A test dummy hangs from a robot's tool between two identical bars; please design that bar. From the swivel axis at its upper end: a bronze bush 48 mm outside turns on a fixed pin; a 10 mm stop pin sits 80 mm down, an M16 locking handle 165 mm down, and a cable bracket with two M10 screws, 44 mm apart across the bar, 345 mm down. The hip block is 500 mm down, with four M12 threads on a 44 mm circle turned 21 degrees, as the dummy leans by that much. A signal cable is tied on at 205 and 340 mm. The dummy may be pushed with 1,000 N in any direction at the hip. About 50 dummies a year need 100 bars.

A hundred a year pays for no pattern or die, so the bar is cut by laser from 20 mm 6061-T6 plate and finished in a drilling jig. All holes are in every bar and go right through, so one part serves both sides. The flanged bush is pressed in from outside, though, and that is the opposite face on the second bar. So its bore has a 0.8 mm lead-in at both faces; with one at a single face, every second bush would start on a sharp edge.

It tapers from about 94 mm round the bush to 73 at the hip. With the handle locked, 1,000 N at the hip bends the bar at the handle's hole with 1,000 x 0.335 = 335 N m. Even if one bar takes it all, that is 13 MPa in the 87 mm wide section. Sideways the bar is weaker: 500 N on each, 480 mm away, gives about 60 MPa beside the hip bolts, which 6061-T6 bears well.

The 20 mm thickness also gives the M16 handle and the M10 screws full threads without inserts. Pairs of 6 mm holes take the cable ties. The bar is painted.

CAD program (CadQuery, mm):

```python
"""Side bar. The swivel axis is at the origin, and +y runs down the hanging bar to the hip."""

import cadquery as cq

CLEAR = {12: 13.5}
LEAD_IN = 0.8

DOWEL = (10, 24)
BUSH_D = 48
DUMMY_LEAN = 21  # between the tool's axis and the dummy's back
INDEX_RADIUS = 165
SWIVEL_STOP = 80
BAR_LENGTH = 500
BAR_T = 20
BAR_TIES = (205, 340)
HIP_CIRCLE = 44
HANDLE_TAP = 16
CONDUIT_ARM_Y = 345
BAR_ARM_TAPS = 10

# bar with the bush seat; a lead-in at both ends, so that the bush can enter at either face
bar = (
    cq.Workplane("XY")
    .polyline([(-48, -48), (48, -48), (36, BAR_LENGTH + 35), (-36, BAR_LENGTH + 35)])
    .close()
    .moveTo(0, 0)
    .circle(BUSH_D / 2)
    .extrude(BAR_T)
    .edges("%CIRCLE")
    .chamfer(LEAD_IN)
)

# rounded ends
bar = bar.edges("|Z").edges("<Y").fillet(40)
bar = bar.edges("|Z").edges(">Y").fillet(27)

bar = (
    bar.faces(">Z")
    .workplane(origin=(0, 0, BAR_T))
    # ties
    .pushPoints([(x, y) for x in (-8, 8) for y in BAR_TIES])
    .hole(6)
    # handle
    .pushPoints([(0, INDEX_RADIUS)])
    .hole(HANDLE_TAP)
    # conduit arm screws
    .pushPoints([(-22, CONDUIT_ARM_Y), (22, CONDUIT_ARM_Y)])
    .hole(BAR_ARM_TAPS)
    # stop pin
    .pushPoints([(0, SWIVEL_STOP)])
    .hole(DOWEL[0])
    # hip
    .center(0, BAR_LENGTH)
    .polarArray(HIP_CIRCLE / 2, 45 + DUMMY_LEAN, 360, 4)
    .hole(CLEAR[12])
)

result = bar
```
